This lever grips sprues and houses a sprue detector. From its pivot, u points outwards and v to the tip. It rocks 14.5° on a Ø4.97 pin in a 13 mm slot. A 13 × 5 mm ball bearing (inner ring Ø6.9) on a Ø4 h6 dowel at u = 3.1, v = -17.8 takes 120 N; a Ø8 spring seats at u = 1.5, v = 11.4. A toothed plate reaching v = 42.8 floats on it: its 7.8 wide rib reaches u = 1.9 (only -3.9 from v = 22.5 to 36.4), moves in by 1, and the plate must then bottom at u = -4.1 under 60 N at v = 25. Ø3 cross pins at u = -0.8, v = 18.7 and 40.2 retain it; a Ø4 spring at v = 25 seats at u = 4.4. The Ø4 × 10 sensor faces the plate at u = -2.6, v = 31, adjustable, with a Ø2.3 boot on its side lead, 8.7 behind its face. The back needs M3 at v = 17.5. Low weight matters; 500 a year.

I mill the jaw in one piece from C45 flat and zinc plate it, so pivot, cross pins and sensor keep their places relative to each other. It is 12.8 wide and its back lies at u = 7.9.

A channel 8 wide takes the rib with 0.1 on each side and leaves walls of 2.4, on whose edges the plate bottoms. Its floor at u = 3.6 clears the rib when pressed in.

Round the sensor the floor rises to u = 0 for 6 mm. That lengthens the Ø4.05 bore from 4.3 to 7.9, and gives metal for an M3 clamping thread from the rear face. The lead leaves through a 2.5 wide groove, cut at 45° down the back, so a pull on it doesn't act along the sensor's setting.

The tail is forked: lands 5.1 apart hold the bearing's inner ring, and a 5.7 relief frees the outer one. A hollow 7 wide between fork and spring pocket saves weight and leaves 1.6 of back.

The model, in CadQuery:

```python
"""Sensing jaw."""

import cadquery as cq

PIVOT_D = 5
M3 = 3
TAP_DRILL, TAP_SPARE = 2.5, 0.8  # drilled on under the tap's tip
JAW_W, JAW_TIP, JAW_CHAMFER, JAW_CORNER = 12.8, 42.8, 0.3, 0.5
JAW_BOSS_U = -4.1  # inner face beside the pivot
TAIL_BACK_V, TAIL_V = -19.7, -21.7
TAIL_INSIDE = [(5, TAIL_V, 4), (-1.8, TAIL_V, 3), (2.2, -7.5, 5), (JAW_BOSS_U, -2.7, 4)]  # u, v, radius
FORK_W, FORK_V, FORK_LEAD = 5.1, -10, 0.3  # holds the roller by its inner ring
RELIEF_W, RELIEF_V, RELIEF_R = 5.7, -16.6, 2.6  # frees the outer ring, and leaves a land round the axle
HOLLOW_W, HOLLOW_FROM, HOLLOW_TO, HOLLOW_WALL = 7, -13, 5.5, 1.6  # lightens the jaw from its inner side
AXLE_U = 3.1
AXLE_V = -17.8
AXLE_HOLE_D = 3.97  # reamed under size for the h6 dowel, on which the roller is a push fit
HOLE_CHAMFER = 0.3
SEAT_V, SEAT_D, SEAT_U, SEAT_CHAMFER = 11.4, 9, 1.5, 0.4  # pocket of the opening spring
FACE_U = -5
HOLDER_BACK_U, HOLDER_R = 7.9, 3.5
CHANNEL_W, CHANNEL_U = 8, 3.6
CHANNEL_END_V, CHANNEL_R = 17, 2.2
CROSS_U, UPPER_V, LOWER_V = -0.8, 40.2, 18.7
CROSS_D = 3
CROSS_MOUTH = 4
SCREW_V = 17.5
SCREW_TAP_L = 4.5
SENSOR_V, SENSOR_BORE = 31, 4.05  # the window in the back, behind the plate's middle
BOSS_U, BOSS_L = 0, 6  # the channel's floor rises round the sensor's middle
SET_U = 2.3  # the set screw, from the rear face: its nylon tip bears 4.9 behind the sensor's face
WAY_W, WAY_U, WAY_SLANT = 2.5, 4.6, 45  # groove for the sensor's boot, down the back to the rear face
TRIP_V = 25
TRIP_SEAT_D = 4.5
TRIP_JAW_U = 4.4


def front(y):
    """A plane across the pivots, looking out of the front; its coordinates are x and z."""
    return cq.Workplane("XZ", origin=(0, y, 0))


def rear(y):
    """The same, looking out of the rear; its coordinates are -x and z."""
    return cq.Workplane(cq.Plane((0, y, 0), (-1, 0, 0), (0, 1, 0)))


def inner(u):
    """A plane on a jaw, looking at the other jaw; its coordinates are v and y."""
    return cq.Workplane(cq.Plane((u, 0, 0), (0, 0, 1), (-1, 0, 0)))


def back(u):
    """A plane on a jaw, looking away from the other jaw; its coordinates are -v and y."""
    return cq.Workplane(cq.Plane((u, 0, 0), (0, 0, -1), (1, 0, 0)))


def rounded(corners):
    """A face through corners (x, y, radius)."""
    points = [corner[:2] for corner in corners]
    outline = cq.Sketch().polygon(points + points[:1])
    for x, y, radius in corners:
        if radius:
            outline = outline.vertices(cq.selectors.NearestToPointSelector((x, y, 0))).fillet(radius).reset()
    return outline


HOLDER_OUTLINE = [(JAW_BOSS_U, JAW_TIP, JAW_CORNER), (HOLDER_BACK_U, JAW_TIP, HOLDER_R), (HOLDER_BACK_U, TAIL_BACK_V, JAW_CORNER), *TAIL_INSIDE]
HOLDER_FLOOR_U = HOLDER_BACK_U - HOLLOW_WALL


def lever(outline, floor_u, mouth_u):
    """The jaw before its channel, cross holes, sensor bore and threads are cut: the chamfered blank, pivot bore, roller fork, hollow and spring pocket. mouth_u: the jaw's back beside the axle."""
    jaw = front(JAW_W / 2).placeSketch(rounded(outline)).extrude(JAW_W)
    jaw = jaw.faces("|Y").edges().chamfer(JAW_CHAMFER)
    for plane, way in ((front(-JAW_W / 2), 1), (rear(JAW_W / 2), -1)):
        jaw = (
            jaw.copyWorkplane(plane)
            .pushPoints([(0, 0)])
            .cskHole(PIVOT_D, PIVOT_D + 2 * HOLE_CHAMFER, 90, JAW_W)
        )
        jaw = (
            jaw.copyWorkplane(plane)
            .pushPoints([(way * AXLE_U, AXLE_V)])
            .cskHole(AXLE_HOLE_D, AXLE_HOLE_D + 2 * HOLE_CHAMFER, 90, JAW_W)
        )
    fork = cq.Workplane(origin=(0, 0, FORK_V + TAIL_V)).box(JAW_TIP, FORK_W, -TAIL_V, centered=(True, True, False))
    jaw = jaw.cut(fork)
    relief = (  # the relief beside the roller's outer ring
        cq.Workplane(origin=(0, 0, (RELIEF_V + FORK_V) / 2))
        .box(2 * JAW_W, RELIEF_W, FORK_V - RELIEF_V)
        .edges("|X")
        .fillet(RELIEF_R)
    )
    jaw = jaw.cut(relief)
    apex_u = mouth_u - FORK_W / 2 - FORK_LEAD
    lead_in = (  # the roller's lead-in
        cq.Workplane(origin=(0, 0, TAIL_V))
        .polyline([(apex_u, 0), (apex_u + FORK_W, -FORK_W), (apex_u + FORK_W, FORK_W)])
        .close()
        .extrude(RELIEF_V + RELIEF_R - TAIL_V)
    )
    jaw = jaw.cut(lead_in)
    hollow = (
        inner(floor_u)
        .center((HOLLOW_FROM + HOLLOW_TO) / 2, 0)
        .slot2D(HOLLOW_TO - HOLLOW_FROM, HOLLOW_W)
        .extrude(JAW_W)
    )
    jaw = jaw.cut(hollow)
    return (
        jaw.copyWorkplane(inner(FACE_U))
        .pushPoints([(SEAT_V, 0)])
        .cskHole(SEAT_D, SEAT_D + 2 * (SEAT_CHAMFER + JAW_BOSS_U - FACE_U), 90, SEAT_U - FACE_U)
    )


def channel(v_from, v_to):
    """The outline (v, y) of a length of the channel; it is open where it reaches the tip."""
    end_r = CHANNEL_R if v_to < JAW_TIP else 0
    return [(v_from, CHANNEL_W / 2, CHANNEL_R), (v_from, -CHANNEL_W / 2, CHANNEL_R), (v_to, -CHANNEL_W / 2, end_r), (v_to, CHANNEL_W / 2, end_r)]


CHANNEL_LENGTHS = [(CHANNEL_END_V, JAW_TIP, BOSS_U), (CHANNEL_END_V, SENSOR_V - BOSS_L / 2, CHANNEL_U), (SENSOR_V + BOSS_L / 2, JAW_TIP, CHANNEL_U)]  # from, to, floor

jaw = lever(HOLDER_OUTLINE, HOLDER_FLOOR_U, HOLDER_BACK_U)
for v_from, v_to, floor_u in CHANNEL_LENGTHS:
    jaw = jaw.cut(inner(floor_u).placeSketch(rounded(channel(v_from, v_to))).extrude(JAW_W))
jaw = jaw.copyWorkplane(inner(CHANNEL_U)).pushPoints([(TRIP_V, 0)]).hole(TRIP_SEAT_D, TRIP_JAW_U - CHANNEL_U)
for plane, way in ((front(-JAW_W / 2), 1), (rear(JAW_W / 2), -1)):
    jaw = (
        jaw.copyWorkplane(plane)
        .pushPoints([(way * CROSS_U, UPPER_V), (way * CROSS_U, LOWER_V)])
        .cskHole(CROSS_D, CROSS_MOUTH, 90, JAW_W)
    )
jaw = (  # the sensor's window
    jaw.copyWorkplane(back(HOLDER_BACK_U))
    .pushPoints([(-SENSOR_V, 0)])
    .cskHole(SENSOR_BORE, SENSOR_BORE + 2 * HOLE_CHAMFER, 90, JAW_W)
)
jaw = (  # the side screw's thread
    jaw.copyWorkplane(back(HOLDER_BACK_U))
    .pushPoints([(-SCREW_V, 0)])
    .cskHole(M3, M3 + 2 * HOLE_CHAMFER, 90, SCREW_TAP_L)
)
jaw = (
    jaw.copyWorkplane(back(HOLDER_BACK_U))
    .pushPoints([(-SCREW_V, 0)])
    .hole(TAP_DRILL, SCREW_TAP_L + TAP_SPARE)
)
way_groove = (  # the groove for the sensor's boot
    back(WAY_U)
    .transformed(offset=(-SENSOR_V, 0, 0), rotate=(0, 0, WAY_SLANT))
    .rect(JAW_W, WAY_W, centered=(False, True))
    .extrude(JAW_W)
)
jaw = jaw.cut(way_groove)
jaw = (  # the set screw's thread
    jaw.copyWorkplane(rear(JAW_W / 2))
    .pushPoints([(-SET_U, SENSOR_V)])
    .cskHole(M3, M3 + 2 * HOLE_CHAMFER, 90, JAW_W / 2)
)

result = jaw
```
